While a rotor spins at 1,500 rpm in two open V seats it can creep along its axis. Stop it at each end; that makes 60 pieces a year.

The stop stands on a small swinging bridge, so keep it light. Datum: bridge top, and the bridge's middle along the shaft, outward positive.
- Shaft axis at height 54; shaft 10 mm thick. Its end lies at −10, and 0.2 mm of play is wanted.
- The upright that holds the V seat ends at −10 too, so the stop cannot go further inward.
- The bridge reaches out to +23 and is 70 wide. It has two M5 threads at +12, 12 mm either side of the shaft.

Shaft lengths vary a little between batches, so the position must be adjustable outward. The rotor comes down from above, and its end must not catch. Creep pushes with no more than 3 N.

At 3 N a bent strip is enough: 3 × 54 over the base at its slots, 33 wide and 2 thick, is 162 / 22 = 7 MPa. I laser-cut it from 2 mm stainless 304. The turning shaft end rubs on it, so a coating would wear through; this steel needs none.

It is an angle. The base is 32 long and ends just inside the bridge's edge. Two slots, 5.5 wide with 10 mm of travel, let the stop move outward for longer shafts.

The upright narrows from 44 to 14 mm on its way up. It stays broad where it bends and sheds weight at the top, where it only has to cover a 10 mm shaft.

At height 59, level with the top of the shaft, it leans outward by 20° for another 12 mm. A rotor that comes down slightly long slides along this lip instead of landing on an edge.

The model, in OpenSCAD:

```openscad
// Axial stop. z counts from the bridge's top; y counts outward from the face that meets the shaft, which lies at -9.8 from the bridge's middle.

$fn = 96;
eps = 0.01;

SHEET = 2;
BEND_R = 2;
TABLE = 840;
ROTOR_Z = 1140;
ISOLATOR_H = 30;
BLOCK = [260, 300, 80];
BLOCK_TOP = TABLE + ISOLATOR_H + BLOCK[2];
BRIDGE = [70, 46, 16];
BRIDGE_Z = 120;
STOP_SCREW = [12, 12];

AXIS_Z = ROTOR_Z - BLOCK_TOP;
BRIDGE_TOP = BRIDGE_Z + BRIDGE[2];
SHAFT_RISE = AXIS_Z - BRIDGE_TOP;

knee = SHAFT_RISE + 5;
lip_angle = 70;
lip = polar(12, lip_angle, [0, knee]);  // leads the shaft's end in

function polar(r, angle, centre = [0, 0]) = centre + r * [cos(angle), sin(angle)];

function arc(r, from, to, centre, steps = 24) =
    [for (k = [0:steps]) polar(r, from + (to - from) * k / steps, centre)];

// A round-ended slot between two centres.
module slot(a, b, w) {
    hull()
        for (p = [a, b])
            translate(p) circle(d = w);
}

// The section of the bent sheet, in (y, z).
module section() {
    outer = BEND_R + SHEET;
    foot_bend = [outer, outer];
    knee_bend = [outer, knee - outer * tan((90 - lip_angle) / 2)];
    polygon(concat(
        [lip],
        arc(outer, 90 + lip_angle, 180, knee_bend, 8),
        arc(outer, 180, 270, foot_bend),
        [[32, 0], [32, SHEET]],
        arc(BEND_R, 270, 180, foot_bend),
        arc(BEND_R, 180, 90 + lip_angle, knee_bend, 8),
        [polar(SHEET, lip_angle - 90, lip)]
    ));
}

difference() {
    rotate([90, 0, 90])
        linear_extrude(44, center = true)
            section();

    for (s = [-1, 1]) {
        translate([0, 10, 0])
            rotate([90, 0, 0])
                linear_extrude(10 + eps)
                    polygon([[s * 22, 14], [s * 23, 14], [s * 23, knee + 15], [s * 7, knee + 15], [s * 7, knee - 6]]);

        translate([0, 0, -eps])
            linear_extrude(SHEET + 2 * eps)
                slot([s * STOP_SCREW[0], 12], [s * STOP_SCREW[0], 22], 5.5);
    }
}
```
